Four pleated filter panels clean the water in each pool robot, and each needs a holder that the owner can lift out and rinse; 80,000 a year.

The panel is 190 × 106.1 mm and 8.3 mm thick, of soft nonwoven; it will be potted in. Water passes through it toward the basket's wall and presses it that way. The wall's windows fill a field of about 184 × 100 mm, which starts some 5 mm above the holder's foot.

The holder drops in along the wall. It stands on two ribs, 92 mm either side of the middle. Guides at its ends leave about 194.5 mm. The cover's ribs come down to 110.2 mm above the foot, and hold it within 10.1 mm of the wall. Nothing may pass round the panel's edge.

A shallow ABS tray, 194 × 110 × 10 mm, fills the slot with a few tenths of a millimetre to spare, so it lifts out by hand.

The water's push decides which way the tray faces. Its flange lies against the basket's wall, so pressure seats the panel on the flange and the flange on the wall. The opening is 184 × 100 mm, matched to the field of windows, so the flange blocks next to none of the flow. It is 1.5 mm thick and gives the panel's edge about 3 mm to rest on.

The side walls are 1.8 mm thick. The pocket, 190.2 × 106.2 mm at its floor and 8.5 mm deep, takes the panel with only 0.1 mm to spare at each end and 0.05 mm along each side, too little to pour compound into. So a stiff compound is worked into the panel's edges first, about 3 mm deep and to the pleats' full height. The panel is then pressed in, and the compound bonds it to flange and walls and closes the edge. The tray is drawn straight from the mould, with 0.6 degrees of draft on its walls; the opening's edge, only 1.5 mm deep, has none.

The part in CadQuery (millimetres):

```python
"""Filter frame. The pleats are potted in it; z = 0 on the face that the water presses against the basket's wall.
x and y start from the tray's middle; y runs up the wall, and the foot is at y = -55."""

import math

import cadquery as cq

FRAME_L = 194
FRAME_H = 110
FRAME_D = 10
FRAME_WALL = 1.8
FRAME_FLANGE = 1.5
FRAME_DRAFT = 0.6

# the pocket is widest at the frame's open face
depth = FRAME_D - FRAME_FLANGE
spread = 2 * depth * math.tan(math.radians(FRAME_DRAFT))
pocket_l = FRAME_L - 2 * FRAME_WALL - 0.2 + spread
pocket_h = FRAME_H - 2 * FRAME_WALL - 0.2 + spread

outline = cq.Sketch().rect(FRAME_L, FRAME_H).vertices().fillet(2)
window = cq.Sketch().rect(FRAME_L - 10, FRAME_H - 10).vertices().fillet(2)

# looks down from the open face
top = cq.Workplane(cq.Plane((0, 0, FRAME_D), (1, 0, 0), (0, 0, -1)))

frame = (
    top.placeSketch(outline)
    .extrude(FRAME_D, taper=FRAME_DRAFT)
    .copyWorkplane(top)
    .rect(pocket_l, pocket_h)
    .cutBlind(depth, taper=FRAME_DRAFT)
    .copyWorkplane(cq.Workplane("XY"))
    .placeSketch(window)
    .cutBlind(FRAME_FLANGE)
)

result = frame
```
